Inside a motor's encoder, a glass disc and a light sensor must be kept from dust, and a lamp must be held over the disc. One piece is to do both. z is zero at the housing face it stands on, y up.
- Housing: three M3 threads, 5 deep, on a 66 circle, from +y.
- Main board: 74 across, 1.6 thick, closes the far end but for a 4.3 hole at its middle, through which a screwdriver holds the spindle while the encoder is fitted. M3 × 30 screws pass through board and ring and need 4 mm of thread.
- Disc: 39 across, top at z 14.
- Sensor board: corners at radius 33.3, z 10 to 12.
- Lamp: can 4.7 across with a 5.4 rim, reaching 6 mm below the rim. It sits at y -17.5 and must clear the disc.
- A flat lead, 10 wide, leaves toward -y at z 13.
- Up to 100 °C; 20,000 a year.

The screws set the height: 30 mm less the board and 4 mm of thread leaves 24.4, so the ring is 24 high. It is moulded in PBT with 30% glass, which stays stiff at 100 °C.

The wall is 2 mm at its thickest and 72 mm outside, just clear of the sensor board's corners. Three bosses, 7.4 across, carry the screw holes.

For the lamp a shelf 10 mm wide reaches in from the wall, with its top at z 21. The can drops through a 4.8 mm hole and hangs on its rim, which leaves the lens at z 15, 1 mm above the disc.

The mould parts at the shelf's top. The wall therefore tapers both ways from there, and the shelf needs no slide. Below it a window, 12 mm wide at its top and 16 high, lets the lead out. It is open at the foot, so the ring can be lowered over a lead that is already in place.

The window is an opening of about 200 mm², and the thin lead fills little of it; left open, it would let dust in to the disc. Once the ring is screwed down, the window is therefore closed with a piece of polyimide tape, 25 wide and 25 high. The upper 20 mm sticks to the outside of the wall, 6 mm past the window at each side and 4 mm above it, with the lead turned up flat beneath it and the tape pressed down along the lead's edges. The lowest 5 mm, snipped on either side of the window, is turned out onto the housing, since the window has no sill to stick to. A 10 mm dot of the same tape closes the hole in the middle of the main board once the screwdriver has been through.

The model, in CadQuery:

```python
"""Dust ring."""

import math
import cadquery as cq

DRAFT = 0.7
CLEAR = {3: 3.4, 4: 4.5, 5: 5.5}
TRACK_R = 17.5
EMITTER_D = 4.7
RING_D, RING_WALL, RING_H, RING_PCD, RING_BOSS_D = 72, 2, 24, 66, 7.4
SHELF_TOP, SHELF_W, RING_GAP = 21, 10, (12, 16)


def slope(angle):
    return math.tan(math.radians(angle))


def circle_of(pcd, count, start=0):
    angles = [math.radians(start + 360 * k / count) for k in range(count)]
    return [(pcd / 2 * math.cos(a), pcd / 2 * math.sin(a)) for a in angles]


RING_HOLES = circle_of(RING_PCD, 3, 90)


def turned(corners):
    """A half section, revolved about Z."""
    return cq.Workplane("XZ").polyline(corners).close().revolve(360, (0, 0, 0), (0, 1, 0))


outer, inner, lean = RING_D / 2, RING_D / 2 - RING_WALL, SHELF_TOP * slope(DRAFT)
ring = turned([(inner + lean, 0), (outer - lean, 0), (outer, SHELF_TOP), (outer - 0.1, RING_H), (inner + 0.1, RING_H), (inner, SHELF_TOP)])

boss_r = RING_BOSS_D / 2
boss = turned([(0, 0), (boss_r - lean, 0), (boss_r, SHELF_TOP), (boss_r - (RING_H - SHELF_TOP) * slope(DRAFT), RING_H), (0, RING_H)]).val()
ring = ring.union(cq.Workplane("XY").pushPoints(RING_HOLES).eachpoint(lambda loc: boss.moved(loc)))
ring = ring.cut(cq.Workplane("XY").pushPoints(RING_HOLES).circle((CLEAR[3] + 0.4) / 2).extrude(RING_H, taper=DRAFT))

# the emitter's holder reaches over the code track
shelf = (
    cq.Workplane("XY", origin=(0, 0, SHELF_TOP))
    .moveTo(-SHELF_W / 2, -inner - 0.5)
    .lineTo(SHELF_W / 2, -inner - 0.5)
    .lineTo(SHELF_W / 2, -TRACK_R)
    .threePointArc((0, -TRACK_R + SHELF_W / 2), (-SHELF_W / 2, -TRACK_R))
    .close()
    .moveTo(0, -TRACK_R)
    .circle(EMITTER_D / 2 + 0.05)
    .extrude(-RING_WALL)
)
ring = ring.union(shelf)

half, height = RING_GAP[0] / 2, RING_GAP[1]  # way out for the detector's lead, taped over in assembly
gap = (
    cq.Workplane("XZ", origin=(0, -(inner - 2), 0))
    .polyline([(-half - 0.5, 0), (half + 0.5, 0), (half, height), (-half, height)])
    .close()
    .extrude(5)
    .edges("|Y")
    .edges(">Z")
    .fillet(1)
)
result = ring.cut(gap)
```
